The chain guard of an airlock valve has a back plate through which the motor's shaft passes. The motor moves 12 mm each way to tension the chain, so the opening is longer than the shaft needs. Design what keeps fingers out of it at every setting; 150 a year.

Datum is the motor's shaft in mid-travel. The shaft is 28.6 mm in diameter. The opening is 64 mm long, along the travel, and 40 mm high with round ends. On the same centreline, 52 mm each side, the back plate has a slot for an M6 screw, 6.6 mm wide and 24 mm between end centres. The motor's nose, 88 mm across at most, ends 8 mm behind the back plate. Beside it a spanner gets to the back of the screw slots, but only round the plate's edge; from the chain's side they are open.

A flat shutter that travels with the shaft does it: 2 mm DC01 sheet, 130 × 70 mm, laser cut and powder coated. It lies behind the back plate, in the 8 mm gap.

Its 36 mm hole leaves less than 4 mm round the shaft. With the motor 12 mm off centre, the shutter still overlaps the end of the opening by 21 mm, and it covers 15 mm above and below.

A loose nut would need a second spanner, held round the back while the shutter is centred on the shaft, so the plate carries its own. Two 8.7 mm holes, 104 mm apart, take M6 clinch nuts, and the screws go in from the chain's side. The holes are drilled, since clinch nuts need a clean, true edge.

One compromise: at full travel up to 14 mm of a screw slot's end lies bare. At 6.6 mm wide, it admits a fingertip at most, and the chain and sprocket stay more than 20 mm away.

The part in CadQuery (millimetres):

```python
"""Guard sliding plate."""

import cadquery as cq

SHEET = 2
SHUTTER_L, SHUTTER_H, SHUTTER_HOLE, SHUTTER_SCREWS = 130, 70, 36, 104  # the sliding plate
CLINCH_HOLE = 8.7  # M6 self-clinching nut
SHUTTER_XS = (-SHUTTER_SCREWS / 2, SHUTTER_SCREWS / 2)

plate = (
    cq.Workplane("XY")
    .rect(SHUTTER_L, SHUTTER_H)
    .extrude(SHEET)
    .edges("|Z")
    .fillet(6)
)
plate = plate.cut(cq.Workplane("XY").circle(SHUTTER_HOLE / 2).extrude(SHEET))
plate = plate.cut(
    cq.Workplane("XY")
    .pushPoints([(x, 0) for x in SHUTTER_XS])
    .circle(CLINCH_HOLE / 2)
    .extrude(SHEET)
)

result = plate
```
